In a robot's arm, this part joins the elbow drive to the forearm's twist drive. Take the crossing of elbow axis (x) and forearm axis (z, upward) as datum. The elbow's output face is at x = 34: a 38 mm flange with a 14 mm pilot, six M3 threads on 32 mm and a 3 mm dowel. The twist drive hangs below z = -54: a 50 mm body whose 40 mm crown stands 4 mm proud, with four M2.5 screws from above and two 2.5 mm dowels, 5.7 mm proud, all on 45 mm. A 3 mm lead with a 7 x 2 mm plug comes out of the elbow's centre and enters the twist drive on its +x side. The elbow's sleeve has a radius of 38 mm and ends at x = 33. Covers leave 42 mm beside the elbow and 40 mm at z = -54; one is held by an M3 screw at x = -25, z = -47. The elbow can give 33 N m, and so can the upper arm's twist drive, which loads the forearm sideways when the elbow is bent. 100 a year.

The two faces stand at right angles, so the link is an L, milled from a block of 7075: a leg on the elbow's flange and a round foot on the twist drive. Its weight loads elbow and shoulder, which favours the strong alloy.

The leg is 7 mm thick, from x = 34 to 41. Screw heads on top of it would hit the cover, so they are sunk 3.2 mm. Below the flange it narrows to 30 mm, and a 7 mm slot runs down it and into the foot for lead and plug. There the elbow's full 33 N m, which bends the leg edgewise, gives 33,000 / 1,037 = 32 MPa. The upper arm's 33 N m can bend it across its 7 mm: 33,000 / (23 x 7² / 6) = 176 MPa. It is weakest at the two lower flange screws, whose holes and counterbores leave a width of 16.2 mm in the inner 3.8 mm and 11 mm in the outer 3.2 mm. That is a section modulus of 99 mm³, and 33,000 / 99 = 333 MPa, two thirds of the alloy's yield strength of 500 MPa.

The foot is 50 mm across and 10 mm thick. Its top, at z = -44, clears the elbow sleeve by 6 mm, but the 8.5 mm radius between leg and foot passes the sleeve's end by only 0.6 mm. A recess 4.3 mm deep takes the drive's crown. The outer corner has a 17 mm radius because the cover closes in there. Outline corners of 5.2 mm suit a 10 mm cutter.

The model, in build123d:

```python
"""Forearm link."""

import math
from functools import cache
from types import SimpleNamespace as Sizes
from build123d import *

PITCH = {2: 0.4, 2.5: 0.45, 3: 0.5, 4: 0.7, 5: 0.8, 6: 1, 8: 1.25, 12: 1.75}
CLEAR = {2: 2.4, 2.5: 2.9, 3: 3.4, 4: 4.5, 5: 5.5, 6: 6.6, 8: 9}
HEAD_D = {2: 3.8, 2.5: 4.5, 3: 5.5, 4: 7, 5: 8.5, 6: 10, 8: 13}
SLIP, BOND, LEAD = 0.04, 0.05, 0.4  # play of a pilot and of a bonded seat, lead-in chamfer


def joint_size(**given):
    j = Sizes(**given)
    j.cross_front = j.flange_t + 1
    j.cross_back = j.cross_front + j.cross[2]
    j.boss_front = j.cross_back + RING_NUT.t + RING_NUT.gap
    j.boss_back = j.boss_front + BOSS_T
    j.washer_back = j.boss_back + WASHER_T
    j.spline_back = j.boss_front + j.cup
    j.spline_front, j.cam_front = j.spline_back - j.spline_w, j.spline_back - j.cam_w
    j.step = j.spline_back + 2
    j.ball_back = j.step + BALL_W
    j.stack_front = j.ball_back + 1.5
    j.stack_back = j.stack_front + j.stack
    j.case_end = j.stack_back + j.overhang + 1.3
    j.rear_ball = j.stack_back + 1
    j.brake_front = j.rear_ball + BALL_W + WAVE_T + 1
    j.shaft_end = j.brake_front + j.brake_t + 1
    j.ring_back = j.shaft_end + 1.7
    j.board_z = j.ring_back + 1.5
    j.bell_end = j.board_z + BOARD_T
    j.rim = j.bell_end + 3
    j.length = j.rim + 4
    j.mount_pcd, j.rear_pcd = (j.od + j.body_d) / 2, (j.body_d + j.stator_d) / 2
    j.board_pcd, j.hat_d, j.room_d = j.board_d - 5, j.board_d + 2, j.board_d - 9
    j.lead_z, j.pin_foot = j.bell_end + NOTCH_H / 2, j.rim - 0.3 - j.pin
    j.mouth_d, j.groove_d = j.pilot - 3, j.tube[0] + X_RING.groove
    return j


BALL_W = 5
WAVE_T = 0.7
BOARD_T = 1.6
NOTCH_H = 4.6
PIN_REACH = 6
RING_NUT = Sizes(t=2.3, wall=3, pitch=0.5, gap=0.2, notch=(4, 1.2), run_on=0.8)  # it clamps the output bearing's inner ring, and stands clear of the flexspline
BOSS_T, WASHER_T = 2, 1.5  # the flexspline's boss, and the cable tube's collar that clamps it
X_RING = Sizes(cord=1.78, groove=3.1, width=2)  # the seal between rotor shaft and cable tube; what its groove is larger than the tube
MEDIUM = joint_size(od=72, body_d=60, flange_d=38, flange_t=6.5, out_pcd=32, out_m=3, pilot=14, dowel=3, dowel_l=10, seal_d=45, cross=(25, 41, 8), cup=12, cam_w=4.5, spline_w=6.5, spline_pcd=54, teeth_d=43.2,
                    boss_d=27.2, boss_bore=11, boss_pcd=19, boss_m=3, m=3, tie=30, tie_seat=4.5, tube=(10, 8.5), ball=(15, 24), stator_d=50, stack=8, overhang=4, stator_rim=1.6, gap_d=35, air_gap=0.6, rotor_bore=26,
                    brake_t=8, board_d=48, pin=24, plug_slot=(5, 13), motor_lead=2.6, ratio=100, rated=16, peak=33, speed=150)
SMALL = joint_size(od=60, body_d=50, flange_d=30, flange_t=5.5, out_pcd=25, out_m=2.5, pilot=12, dowel=2.5, dowel_l=8, seal_d=36, cross=(20, 36, 8), cup=11, cam_w=4, spline_w=6, spline_pcd=44, teeth_d=35.6,
                   boss_d=23, boss_bore=9, boss_pcd=15, boss_m=2.5, m=2.5, tie=30, tie_seat=3.6, tube=(8, 6.5), ball=(12, 21), stator_d=40, stack=8, overhang=3.6, stator_rim=1.5, gap_d=25.5, air_gap=0.4, rotor_bore=17,
                   brake_t=0, board_d=38, pin=16, plug_slot=(4, 10), motor_lead=2, ratio=80, rated=5.4, peak=7, speed=180)
CABLE_SLOT = 7
BLEND = 5.2  # inside corners, for a 10 mm cutter
ELBOW_FACE = 34
FOOT_T = 10
FOREARM_LINK_T, FOREARM_LINK_W, FOREARM_FOOT = 7, 30, 44
ROOT = 8.5
FOREARM_COVER_SCREW, FOREARM_SLOT = -FOREARM_FOOT - 2.8, 14
CUT, KEEP = Mode.SUBTRACT, Mode.INTERSECT
X, Y, Z = Vector(1, 0, 0), Vector(0, 1, 0), Vector(0, 0, 1)
FAR = 2000


def polar(radius, angle, z=0):
    return Vector(radius * math.cos(math.radians(angle)), radius * math.sin(math.radians(angle)), z)


def circle_of(diameter, count, first=0, z=0):
    return [polar(diameter / 2, first + 360 * k / count, z) for k in range(count)]


def aim(origin, z_dir=Z, x_dir=None):
    """The place whose z axis points along z_dir."""
    z_dir = Vector(z_dir).normalized()
    x_dir = Vector(x_dir) if x_dir is not None else X if abs(z_dir.X) < 0.9 else Y
    return Location(Plane(Vector(origin), x_dir=x_dir - z_dir * z_dir.dot(x_dir), z_dir=z_dir))


def block(x0, x1, y0, y1, z0, z1):
    return Solid.make_box(abs(x1 - x0), abs(y1 - y0), abs(z1 - z0), Plane((min(x0, x1), min(y0, y1), min(z0, z1))))


def outline(corners, radius=0):
    """A flat face through corners (u, v) or (u, v, radius), rounded at each."""
    points, edges, ends = [Vector(*c[:2]) for c in corners], [], []
    for k, c in enumerate(corners):
        r, here = c[2] if len(c) > 2 else radius, points[k]
        a, b = (points[k - 1] - here).normalized(), (points[(k + 1) % len(points)] - here).normalized()
        half = math.radians(a.get_angle(b)) / 2
        run = r / math.tan(half)
        ends.append((here + a * run, here + (a + b).normalized() * (r / math.sin(half) - r) if r else None, here + b * run))
    for k, (start, middle, end) in enumerate(ends):
        if middle is not None:
            edges.append(Edge.make_three_point_arc(start, middle, end))
        if (ends[(k + 1) % len(ends)][0] - end).length > 1e-6:
            edges.append(Edge.make_line(end, ends[(k + 1) % len(ends)][0]))
    return Face(Wire(edges))


def prism(face, axis, start=-FAR, end=FAR):
    """The face drawn out along an axis. Across x it is read as (y, z), across y as (x, z)."""
    plane = {"x": Plane.YZ.offset(start), "y": Plane.XZ.offset(-start), "z": Plane.XY.offset(start)}[axis]
    return Solid.extrude(plane * face, {"x": X, "y": Y, "z": Z}[axis] * (end - start))


def disc(diameter, u=0, v=0):
    return Pos(u, v) * Face(Wire.make_circle(diameter / 2))


def oblong(u0, u1, v0, v1, radius=0):
    return outline([(u0, v0), (u1, v0), (u1, v1), (u0, v1)], radius)


def joined(*faces, blend=0):
    """One face from several; with a blend, its inside corners are rounded for the cutter."""
    face = (Sketch() + [f if f.normal_at().Z > 0 else -f for f in faces]).face()
    inside = lambda corner: sum(face.is_inside(Vector(corner) + polar(0.2, angle)) for angle in range(7, 360, 15)) > 12
    return face.fillet_2d(blend, [v for v in face.vertices() if inside(v)]) if blend else face


def slot(start, end, width):
    a, b = Vector(*start), Vector(*end)
    along = (b - a).normalized() * (width / 2)
    across = Z.cross(along)
    return Face(Wire([Edge.make_line(a - across, b - across), Edge.make_three_point_arc(b - across, b + along, b + across), Edge.make_line(b + across, a + across), Edge.make_three_point_arc(a + across, a - along, a - across)]))


def holes(piece, spots, way, d, depth, kind="drill", blind=False, spot=None, sunk=0, point=0):
    """Holes from spots along way, noted on the piece. kind: drill, tap, ream or bore; spot: a counterbore (diameter, depth); sunk: the diameter of a 90 degree mouth; point: the depth of the drill's cone."""
    way, spots, cutters = Vector(way), [Vector(s) for s in spots], []
    piece.holes = [*getattr(piece, "holes", []), Sizes(spots=spots, way=way, d=d, depth=depth, kind=kind, blind=blind, spot=spot, sunk=sunk)]
    mouth = [(spot[0] / 2, 0), (spot[0] / 2, spot[1]), (d / 2, spot[1])] if spot else [(sunk / 2, 0), (d / 2, (sunk - d) / 2)] if sunk else [(d / 2, 0)]
    core = (d - PITCH[d]) / 2 if blind and kind == "tap" else 0
    floor = [(core, depth), (core, depth + 2 * PITCH[d]), (0, depth + 2 * PITCH[d])] if core else [(0, depth + point)]
    cutter = Solid.revolve(Plane.XZ * outline([(0, 0), *mouth, (d / 2, depth), *floor]), 360, Axis.Z)
    add([aim(s, way) * cutter for s in spots], mode=CUT)


def finished(piece):
    """The piece's solid, with its turned profile and its holes."""
    part = piece.part
    part.profile, part.holes = getattr(piece, "profile", None), getattr(piece, "holes", [])
    return part


def point_in(frame, point):
    return (frame * Pos(Vector(point))).position


def way_in(frame, way):
    return point_in(frame, way) - frame.position


def output_holes(j, z=0):
    return circle_of(j.out_pcd, 6, 30, z)


def dowel_hole(j, z=0):
    return [polar(j.out_pcd / 2, 180, z)]


def rear_holes(j, z=0):
    return circle_of(j.rear_pcd, 4, 45, z)


def pin_holes(j, z=0):
    """The two dowels through motor housing, end bell and cover."""
    return circle_of(j.rear_pcd, 2, 90, z)


def on(frame, spots):
    return [point_in(frame, s) for s in spots]


def output_seat(piece, j, face, thickness, sink=0, pilot_depth=None):
    """The pilot, screw holes and dowel hole by which a link sits on a joint's output. face: on the link's seating face, z into the link."""
    way = way_in(face, Z)
    holes(piece, [face.position], way, j.pilot, pilot_depth or thickness, "bore", blind=bool(pilot_depth), sunk=j.pilot + 2 * LEAD)
    holes(piece, on(face, dowel_hole(j)), way, j.dowel + 0.05, thickness if not pilot_depth else 5, "ream", blind=bool(pilot_depth))
    if sink:
        holes(piece, on(face, output_holes(j, thickness)), -way, CLEAR[j.out_m], thickness, spot=(HEAD_D[j.out_m] + 0.5, sink))
    else:
        holes(piece, on(face, output_holes(j)), way, CLEAR[j.out_m], thickness)


def cover_seat(piece, j, face):
    """The recess, dowel holes and screw holes by which a link sits on a joint's cover."""
    way = way_in(face, Z)
    holes(piece, [face.position], way, j.hat_d + SLIP, j.length - j.rim + 0.3, "bore", blind=True, sunk=j.hat_d + 0.6)
    holes(piece, on(face, rear_holes(j)), way, CLEAR[2.5], FOOT_T)
    holes(piece, on(face, pin_holes(j)), way, j.dowel + BOND, PIN_REACH + 0.5, "ream", blind=True)


@cache
def make_forearm_link():
    j, rim, half, out, low = SMALL, MEDIUM.flange_d / 2 + 1, FOREARM_LINK_W / 2, ELBOW_FACE + FOREARM_LINK_T, -FOREARM_FOOT - FOOT_T
    foot = j.body_d / 2
    with BuildPart() as piece:
        add(prism(outline([(out, rim), (ELBOW_FACE, rim), (ELBOW_FACE, -FOREARM_FOOT, ROOT), (-foot, -FOREARM_FOOT), (-foot, low), (out, low, 2 * ROOT)]), "y", -foot, foot))
        add(prism(joined(joined(disc(2 * foot), oblong(0, out, -half, half), blend=BLEND), oblong(foot + 1, out, -foot, foot)), "z"), mode=KEEP)
        add(prism(joined(disc(2 * rim), oblong(-half, half, low, 0), blend=BLEND), "x", foot + 1, out) + block(-foot, foot + 1, -foot, foot, low, rim), mode=KEEP)
        add(prism(slot((FOREARM_SLOT, 0), (out + 5, 0), CABLE_SLOT), "z", low, 0), mode=CUT)
        output_seat(piece, MEDIUM, aim((ELBOW_FACE, 0, 0), X, -Z), FOREARM_LINK_T, sink=3.2)
        cover_seat(piece, j, aim((0, 0, low), Z, X))
        holes(piece, [(-foot, 0, FOREARM_COVER_SCREW)], X, 3, 7, "tap", blind=True)
    return finished(piece)


result = make_forearm_link()
```
